The on-off switch of a toy controller lies behind the wall of a round well, and this piece brings its motion to a thumb inside the well. With y to the rear from the well's axis and heights from the underside, the switch's lever reaches from y -39.4 to -37.4 at height 26.95 to 28.45, is 1.5 mm wide, moves 2 mm sideways and is fitted from below after this piece; a track between y -38.3 and -36.7 guides it, a rib at height 23.15 under y -32.65 carries it, and a window 6.04 mm wide, from height 24.05, leads through the wall up to 29.75 and through the ledge behind it, whose underside is at 24.6, as far as y -31. A lid shuts at height 33.8, thumbs push hard and off centre, and the yearly need is 100,000.

The thumb pushes high up and about 5 mm to the rear of the lever's tip, which would twist a small switch off its seat. So the housing is to take the leverage, and the switch to get only the sideways push.

A flange 10 mm wide and 1.45 mm thick runs in the 1.6 mm track and stops the knob from turning. A foot rides on the rib with 0.15 mm of play, and has as much under the ledge. The fork's roof is at height 29.05, 0.6 mm above the lever. With only 0.1 mm there, a push down would meet the lever 0.05 mm before the foot meets the rib. The knob can also lean: flange and track taper for their moulds, which leaves up to 0.34 mm of play over 4.85 mm of height. A push forward then lowers the fork's front end, 5.8 mm ahead of the rib, by another 0.34 / 4.85 x 5.8 = 0.41 mm. With the foot down that makes 0.56 mm, which still clears the lever by 0.04 mm. The 0.55 mm of stem left above the slot is thin, but it spans only 1.56 mm between walls 1.2 mm thick. Stem and grip are 4 mm wide, so the window's ends stop the knob after its 2 mm of travel.

The grip rises through the ledge to height 32, below the lid, with a rounded top. At the front end a fork, 1.56 mm wide on the 1.5 mm lever, is open below with a flared mouth, because the switch arrives from there. The slot runs on under the stem, which also keeps that part from being a solid lump. It is moulded in ABS, with a blade of the core forming the slot.

CAD program (build123d, mm):

```python
"""Power knob."""

from functools import cache
from build123d import *

DRAFT = 1.0
RIB_DRAFT = 0.6
POWER_LEVER = (2.0, 1.5, 1.5)
POWER_Z = 27.7
KNOB_W, KNOB_GRIP, KNOB_TOP = 4.0, (-33.2, -31.2), 32.0
KNOB_FLANGE, KNOB_Y, KNOB_Z = 10.0, (-39.15, -38.2, -36.75), (23.3, 24.45, 29.6)   # front end of the fork, front and rear faces of the flange; sole, top of the foot and top of the stem


def drafted(sketch, z0, z1, angle=DRAFT):
    """The sketch standing on z0 and narrowing toward z1, which may lie above or below."""
    faces = [f if f.normal_at().Z > 0 else -f for f in sketch.faces()]
    solids = [Solid.extrude_taper(f, (0, 0, abs(z1 - z0)), angle) if angle else Solid.extrude(f, (0, 0, abs(z1 - z0))) for f in faces]
    return Part([(s if z1 > z0 else s.mirror(Plane.XY)).translate((0, 0, z0)) for s in solids])


def ribs(places, length, width, z0, z1, angle=RIB_DRAFT, turn=0):
    """Straight ribs or slots, length by width at z0."""
    with BuildSketch() as plan:
        with Locations(*places):
            Rectangle(length, width, rotation=turn)
    return drafted(plan.sketch, z0, z1, angle)


def block(x, y, z):
    return Solid.make_box(abs(x[1] - x[0]), abs(y[1] - y[0]), abs(z[1] - z[0]), Plane((min(x), min(y), min(z))))


@cache
def make_power_knob():
    """Its flange and foot run in the housing and take the thumb's leverage; its fork, open below, only pushes the switch's lever along."""
    (fork, back, front), (sole, foot, top) = KNOB_Y, KNOB_Z
    half = POWER_LEVER[1] / 2 + 0.03
    with BuildPart() as grip:
        add(ribs([(0, sum(KNOB_GRIP) / 2)], KNOB_W, KNOB_GRIP[1] - KNOB_GRIP[0], foot, KNOB_TOP))
        fillet(grip.faces().sort_by(Axis.Z)[-1].edges().filter_by(Axis.Y), 1.7)
    with BuildPart() as part:
        add(grip.part)
        # foot, flange, stem and fork
        add(block((-KNOB_FLANGE / 2, KNOB_FLANGE / 2), (fork, KNOB_GRIP[1]), (sole, foot)))
        add(ribs([(0, (back + front) / 2)], KNOB_FLANGE, front - back, foot, top))
        add(ribs([(0, (fork + KNOB_GRIP[1]) / 2)], KNOB_W, KNOB_GRIP[1] - fork, foot, top))
        with BuildSketch(Plane.XZ.offset(-fork)):
            roof = POWER_Z + POWER_LEVER[2] / 2 + 0.6   # clears the lever with the foot down on its rib and the knob leaning forward
            Polygon((-half - 0.3, sole), (half + 0.3, sole), (half + 0.05, sole + 0.4), (half, roof), (-half, roof), (-half - 0.05, sole + 0.4), align=None)
        extrude(amount=fork - KNOB_GRIP[1] + 1.3, mode=Mode.SUBTRACT)
    return part.part


result = make_power_knob()
```
